- Carries display, controller and microphone as one unit that slides into a small housing from the back.
- Datum: middle of the housing's face; x left, y back, z up.
- Display board: 27.3 × 27.8, back at y 5.0, centre z 1.1; 1.7 × 5 screws on 23.5 × 23.8. Ribbon and parts cover its back.
- Controller: front at y 12.6; 2 × 6 screws at (−8.3, ±13.8) and (12.6, 0.3). It runs 29 K over rooms of 30 °C.
- Microphone board: 17 × 9 × 0.8, front corners cut off 2.6 × 45°, top at z 17.6, centre y 7.9, slid in from the back; a loose-edged 6 mm foam seal lies on it, under a 7 mm wide pad of the ceiling at z 18.9.
- Housing: 38 × 39 inside; corner columns leave x ±13.5 free at top and bottom. Stops at y 5.0 meet the unit's corners; a cover presses them at y 10.
- Two keys at +x end at x 15.9. The one at z 9 may hang in to x 15.2 and must be pushed back. Their guide on the wall stands in to x 15.8 from z −5.4 to 14, with a groove 3.8 wide and 0.5 deep at z 9, from y 10 to the back.
- A lead passes along the floor's middle.
- 400 a year.

At 59 °C the controller's posts would soften in PLA, so the frame is PETG, printed solid on its front with the posts standing.

The front is 5 mm thick, enough for the display's screws. A window 25.8 mm wide opens behind the display, with a boss left at each screw, so ribbon and parts stay free. Three 5 mm posts reach back 7.6 mm to the controller. The middle one grows out of the side wall at 45°, clear of the display's parts.

The four corners reach z ±19.3 and slide between the columns with 0.2 mm a side. They alone meet stops and cover. The floor's middle is cut away for the lead.

The sides stand at x ±15.5, 0.4 mm short of the keys and 0.3 mm short of their guide, and start as ramps from 14.1. A ridge 2.4 mm wide at z 9 goes on to 15.9, in the guide's groove, and carries the hanging key back to its place.

The microphone board slides into a slot between two rails. A collar 0.9 mm thick above it keeps the seal over the port.

The model, in CadQuery:

```python
"""Inner frame. Carries display, main board and microphone. It touches the display's back only round its four screws, at the feet of the two posts beside them, and along its two side edges."""

import math
import cadquery as cq

SIDES = (1, -1)
WALL = 2
FIT = 0.2  # a side, where one piece locates in another
SLIDE = 0.3  # a side, where one piece moves in another
LEAD_IN = 0.4
PILOT_D = 1.6
PILOT_DEPTH = 5.4
BOSS_D = 5
SMALL_SCREW_D, SMALL_SCREW_L, SMALL_PILOT_D = 1.7, 5, 1.35  # the display's screws
PCB_T = 1.2
HEAD_H = 43
FACE_T = 1.6
ROOM_Z = HEAD_H / 2 - WALL
WINDOW_Z = 3.1
COLUMN_X, COLUMN_Z, COLUMN_R = 15.8, 16.3, 2.3  # corner columns that take the cover's screws
CORNERS = [(a * COLUMN_X, b * COLUMN_Z) for a in SIDES for b in SIDES]
BUTTON_Z = 9
KEYS_X, KEYS_DEPTH = 17.7, 1.8  # where both keys are held in the wall, and how far they reach inward from there
OLED_H = 27.8
OLED_HOLES = (23.5, 23.8)
GLASS = (26.7, 19.3, 1.8)
OLED_Z = WINDOW_Z - 2  # the lit area lies toward the pins
GLASS_GAP = 0.4
OLED_Y = FACE_T + GLASS_GAP + GLASS[2]
OLED_SCREWS = [(a * OLED_HOLES[0] / 2, OLED_Z + b * OLED_HOLES[1] / 2) for a in SIDES for b in SIDES]
FRAME_Y, FRAME_T, FRAME_TOP = OLED_Y + PCB_T, SMALL_SCREW_L, 15.3
FRAME_X = KEYS_X - KEYS_DEPTH - LEAD_IN  # frame and main board slide in past the keys
FRAME_NOSE_X, FRAME_RAMP, PAD_RAMP_W = 14.1, 6.4, 2.4  # its sides are ramps that press both keys outward
FRAME_WINDOW = (25.8, OLED_Z - OLED_H / 2 - 0.5)  # width and floor: ribbon, solder row and parts on the display's back stay free
OLED_BOSS_R = 1.25 * SMALL_SCREW_D
SKID_W, SKID_T = 4.4, 2.6  # the four corners by which it slides between the head's columns
SKID_X, SKID_Z = COLUMN_X - COLUMN_R - FIT, ROOM_Z - FIT
POST_H = 7.6  # a little over the display's header and its socket
MAIN_Y = FRAME_Y + POST_H
MAIN_SCREWS = [(8.3, 13.8), (8.3, -13.8), (-12.6, 0.3)]
MIC_BOARD = (17, 9)
MIC_BOARD_T = 0.8
MIC_NOSE = 2.6
MIC_Y, MIC_RAIL, MIC_RAIL_X = MAIN_Y - FIT - MIC_BOARD[1] / 2, 1.2, 9.7
INLET_PAD = 0.6
SEAL_D = 6
SEAL_FITTED = 1.3
MIC_Z = ROOM_Z - INLET_PAD - SEAL_FITTED  # the board's upper face
SEAL_COLLAR_T, SEAL_COLLAR_END = 0.9, 14.4  # a collar of the frame keeps it over the port


def level(y):
    """A workplane square to the head's depth, at y; x and z keep their sense, and it looks to the face."""
    return cq.Workplane("XZ", origin=(0, y, 0))


def outward(points, r):
    """The points, each moved by r away from the middle in x and z."""
    return [(x + math.copysign(r, x), z + math.copysign(r, z)) for x, z in points]


def pilots(depth=PILOT_DEPTH):
    """The hole for a thread-forming screw, with its lead-in; the mouth lies on y = 0."""
    r = PILOT_D / 2
    return (
        cq.Workplane("XY")
        .polyline([(0, 0), (r + SLIDE, 0), (r, -SLIDE), (r, -depth), (0, -depth)])
        .close()
        .revolve(360, (0, 0), (0, 1))
    )


def columns(play):
    """The four corner columns of the head, larger by play, each run out into its corner."""
    side = 4 * COLUMN_R + 2 * play
    return (
        level(FRAME_Y)
        .pushPoints(outward(CORNERS, COLUMN_R))
        .rect(side, side)
        .extrude(-FRAME_T)
        .edges("|Y")
        .fillet(COLUMN_R + play)
    )


rail, wall, back = MIC_BOARD[0] / 2 - MIC_RAIL, FRAME_WINDOW[0] / 2, MAIN_Y - SLIDE
posts = [(-u, v) for u, v in MAIN_SCREWS]

frame = (
    level(FRAME_Y)
    .rect(2 * FRAME_X, 2 * SKID_Z)
    .extrude(-FRAME_T)
    # the power lead passes under the frame when the drawer is drawn out
    .moveTo(0, -SKID_Z)
    .rect(2 * (SKID_X - SKID_W), 2 * SKID_T)
    .cutThruAll()
    .cut(columns(FIT))
    .faces("<Y")
    .edges()
    .chamfer(LEAD_IN)
)

# side walls, and the rails of the microphone board
walls = (
    level(FRAME_Y + FRAME_T)
    .pushPoints([(a * (FRAME_X + wall) / 2, 0) for a in SIDES])
    .rect(FRAME_X - wall, 2 * (COLUMN_Z - COLUMN_R - FIT))
    .extrude(FRAME_Y + FRAME_T - back)
    .moveTo(0, (FRAME_TOP + SKID_Z) / 2)
    .rect(2 * MIC_RAIL_X, SKID_Z - FRAME_TOP)
    .extrude(FRAME_Y + FRAME_T - back)
)
frame = frame.union(walls)

# window, with a boss left in each corner
bosses = (
    level(FRAME_Y)
    .pushPoints(outward(OLED_SCREWS, OLED_BOSS_R))
    .rect(4 * OLED_BOSS_R, 4 * OLED_BOSS_R)
    .extrude(FRAME_Y - back)
    .edges("|Y")
    .fillet(OLED_BOSS_R)
)
window = (
    level(FRAME_Y)
    .moveTo(0, (FRAME_TOP + FRAME_WINDOW[1]) / 2)
    .rect(2 * wall, FRAME_TOP - FRAME_WINDOW[1])
    .extrude(FRAME_Y - back)
    .moveTo(0, FRAME_TOP + ROOM_Z / 2)
    .rect(2 * rail, ROOM_Z)
    .extrude(FRAME_Y - back)
    .cut(bosses)
)
frame = frame.cut(window)

# posts of the main board
frame = frame.union(level(FRAME_Y).pushPoints(posts).circle(BOSS_D / 2).extrude(FRAME_Y - MAIN_Y))

# the middle post grows out of the wall, clear of the display's parts
clearance = (
    cq.Workplane("XY")
    .polyline([(wall, FRAME_Y), (wall, FRAME_Y + SLIDE), (wall - BOSS_D, FRAME_Y + SLIDE + BOSS_D), (wall - BOSS_D, FRAME_Y)])
    .close()
    .extrude(BOSS_D, both=True)
)
frame = frame.cut(clearance)

# ramps of both sides
ramp = (
    cq.Workplane("XY")
    .polyline([(FRAME_NOSE_X, FRAME_Y), (FRAME_X, FRAME_Y), (FRAME_X, FRAME_Y + FRAME_RAMP)])
    .close()
    .extrude(COLUMN_Z, both=True)
)
frame = frame.cut(ramp).cut(ramp.mirror("YZ"))

# this ridge carries the hanging key back to its place
ridge = (
    cq.Workplane("XY", origin=(0, 0, BUTTON_Z))
    .polyline([(FRAME_NOSE_X, FRAME_Y), (KEYS_X - KEYS_DEPTH, FRAME_Y + FRAME_RAMP), (KEYS_X - KEYS_DEPTH, back), (FRAME_NOSE_X, back)])
    .close()
    .extrude(PAD_RAMP_W / 2, both=True)
)
frame = frame.union(ridge)

# collar of the seal, which also ties the two rails
seal_w = SEAL_D + 2 * FIT
collar = (
    cq.Workplane("XY", origin=(0, 0, MIC_Z + FIT))
    .moveTo(0, (FRAME_Y + SEAL_COLLAR_END) / 2)
    .rect(2 * MIC_RAIL_X, SEAL_COLLAR_END - FRAME_Y)
    .extrude(SEAL_COLLAR_T)
    .moveTo(0, FRAME_Y)
    .slot2D(2 * (MIC_Y - FRAME_Y) + seal_w, seal_w, 90)
    .cutThruAll()
)
frame = frame.union(collar)

# slot of the microphone board, open to the back
microphone = (
    cq.Workplane("XY", origin=(0, MIC_Y, MIC_Z - MIC_BOARD_T))
    .rect(MIC_BOARD[0] + 2 * FIT, MIC_BOARD[1] + FIT)
    .extrude(MIC_BOARD_T + FIT)
    .edges("|Z")
    .edges("<Y")
    .chamfer(MIC_NOSE)
)
frame = frame.cut(microphone)

frame = frame.cut(level(FRAME_Y).pushPoints(OLED_SCREWS).circle(SMALL_PILOT_D / 2).extrude(-FRAME_T))
for x, z in posts:
    frame = frame.cut(pilots().translate((x, MAIN_Y, z)))

result = frame
```
